The part is the bottom wall of a box-shaped vacuum chamber for plasma cleaning, 200 a year.

The room inside is 250 mm wide. Two side walls stand on the plate, with their outer faces 262 mm apart. A door flange in front and a back plate behind, 302 mm apart, close its ends. All four joints must be vacuum-tight, without crevices towards the inside. Two foot bars are welded underneath.

Four M4 studs for an electrode are welded to the upper face, 90 mm either side of the centre line and 34 and 244 mm from the front edge.

The chamber is pumped down to 30 Pa, so the atmosphere pushes the plate inward with 0.101 × 250 × 302 = 7.6 kN, at every run. The inside meets oxygen plasma and must not shed metal, rust or paint onto the work. The walls reach about 50 °C.

Air pressure decides the thickness. With its edges held by the welded walls, the plate sees 0.383 × 0.101 × 250² / 6² = 67 MPa at 6 mm, about a third of the yield of 304. At 4 mm it would be 151 MPa, too close to yield for a load that returns at every run. At 6 mm the middle moves in by about 0.2 mm, which doesn't disturb the electrode.

304 stainless steel welds well, stands oxygen plasma and needs no coating that could flake. The plate is electropolished with the finished chamber.

The outline is a plain rectangle of 262 × 302 mm, cut by laser. It runs out under the full thickness of both side walls, so each inside corner can be closed with one continuous seam. It has no holes: the studs and foot bars are welded to its faces, which leaves no leak path through it.

CAD program (build123d, mm):

```python
"""Chamber floor. The origin is in the middle of its underside, 151 behind the front edge; y points to the back, z into the room."""

from build123d import *

SEAL_Y = -8  # where door and flange meet
ROOM_W = 250
ROOM_D = 316
WALL = 6
FLANGE_T = 14
WALL_Y, BACK_Y = SEAL_Y + FLANGE_T, SEAL_Y + ROOM_D
WALL_L = BACK_Y - WALL_Y


def plane_at(start, end, axis):
    low, high = sorted((start, end))
    return {"X": Plane.YZ.offset(low), "Y": Plane.XZ.offset(-high), "Z": Plane.XY.offset(low)}[axis]


def along(sketch, start, end, axis="Z", mode=Mode.ADD):
    plane = plane_at(start, end, axis)
    extrude(plane * sketch, amount=abs(end - start), dir=plane.z_dir, mode=mode)


def slab(w, h, start, end, r=0, at=((0, 0),), axis="Z", mode=Mode.ADD):
    with BuildSketch() as outline, Locations(*at):
        RectangleRounded(w, h, r) if r else Rectangle(w, h)
    along(outline.sketch, start, end, axis, mode)


with BuildPart() as part:
    slab(ROOM_W + 2 * WALL, WALL_L, 0, WALL)

result = part.part
```
